A 105 g talking toy hangs from a school bag by this part, through which a loose ring with a 5 mm bar must swing from side to side. The datum is the middle of the body's top face, on the seam between two case halves: the case closes on it through two 6.25 mm holes, 7.65 mm either side of the datum, in a wall 2 mm thick, with a pocket 8.3 mm wide and 3.65 mm deep under each hole. The ring pulls with up to 90 N, upward or fore and aft, and falls of 1 m and bags at 50 °C are expected. Nothing may stand more than 24 mm above the body, a radio antenna lies just below the pockets, and the yearly need is 3,000.

Metal so near the antenna would spoil reception, so the arch is a solid ABS moulding. The bar is 6.3 mm thick, and the holes close on it with 0.05 mm of squeeze.

The fore-and-aft pull is the worst case. Each leg carries 45 N at 14.85 mm from the wall's inner face, or 668 N mm. On a section modulus of 24.5 mm³ that is 27 MPa, against about 40 MPa at yield when cool; at 50 °C the margin is thin and must be tested. The height is kept to 16 mm because the lever grows with it. The opening is still 9 mm wide and 9.7 mm high, so the 5 mm ring bar swings freely.

Each leg ends in a foot of 8 x 13 x 3.5 mm, too large for the hole, so an upward pull bears on the wall and needs no glue. The feet are drafted from the middle plane, where the mould parts, and chamfered to enter the pockets. A small flare covers the edge of each hole.

The part in OpenSCAD (millimetres):

```openscad
// Arch. Stands on the body's top, at Y = 0. The wall lies between each leg's flare and its foot.

$fn = 96;
eps = 0.01;

WALL = 2;
DRAFT = 1;
ROOT_R = 0.4;
BAR_D = 6.3;
ARCH_OPEN = 9;
ARCH_H = 16;
LEG_X = (ARCH_OPEN + BAR_D) / 2;
FLARE = 0.5;  // where each leg meets the body
FLARE_LAND = 0.4;
FOOT_W = 8;
FOOT_L = 13;
FOOT_T = 3.5;
FOOT_LEAD = 0.5;

spring = ARCH_H - LEG_X - BAR_D / 2;
bar = BAR_D / 2;

// concave quarter, from below the centre to its left
function hollow(x, y, r) = [for (a = [270:-7.5:180]) [x + r * cos(a), y + r * sin(a)]];

// the foot's outline along its length, drafted both ways from the middle, with a lead at each end
module foot_outline(width) {
    end = FOOT_L / 2;
    lead = end - FOOT_LEAD * cos(DRAFT);
    side = [
        [width / 2 - end * tan(DRAFT) - FOOT_LEAD, end],
        [width / 2 - lead * tan(DRAFT), lead],
        [width / 2, 0]
    ];
    hull()
        for (mx = [0, 1], my = [0, 1])
            mirror([mx, 0]) mirror([0, my])
                polygon(concat([[0, 0]], side));
}

// the foot, half in each shell's pocket
module foot() {
    translate([0, -WALL - FOOT_T / 2, 0])
        intersection() {
            rotate([90, 0, 0])
                linear_extrude(height = FOOT_T + 2, center = true)
                    foot_outline(FOOT_W);
            rotate([90, 0, 90])
                linear_extrude(height = FOOT_W + 2, center = true)
                    foot_outline(FOOT_T);
        }
}

module leg() {
    foot();
    rotate([-90, 0, 0])
        rotate_extrude()
            polygon(concat(
                // the tip reaches just inside the arch
                [[bar, spring], [bar - eps, spring + eps], [0, spring + eps],
                 [0, -WALL - 1], [bar + ROOT_R, -WALL - 1]],
                hollow(bar + ROOT_R, ROOT_R - WALL - 0.1, ROOT_R),
                [[bar, 0], [bar + FLARE, 0]],
                hollow(bar + FLARE, FLARE + FLARE_LAND, FLARE)
            ));
}

module arch() {
    translate([0, spring, 0])
        rotate_extrude(angle = 180)
            translate([LEG_X, 0])
                circle(d = BAR_D);
    for (x = [-LEG_X, LEG_X])
        translate([x, 0, 0])
            leg();
}

arch();
```
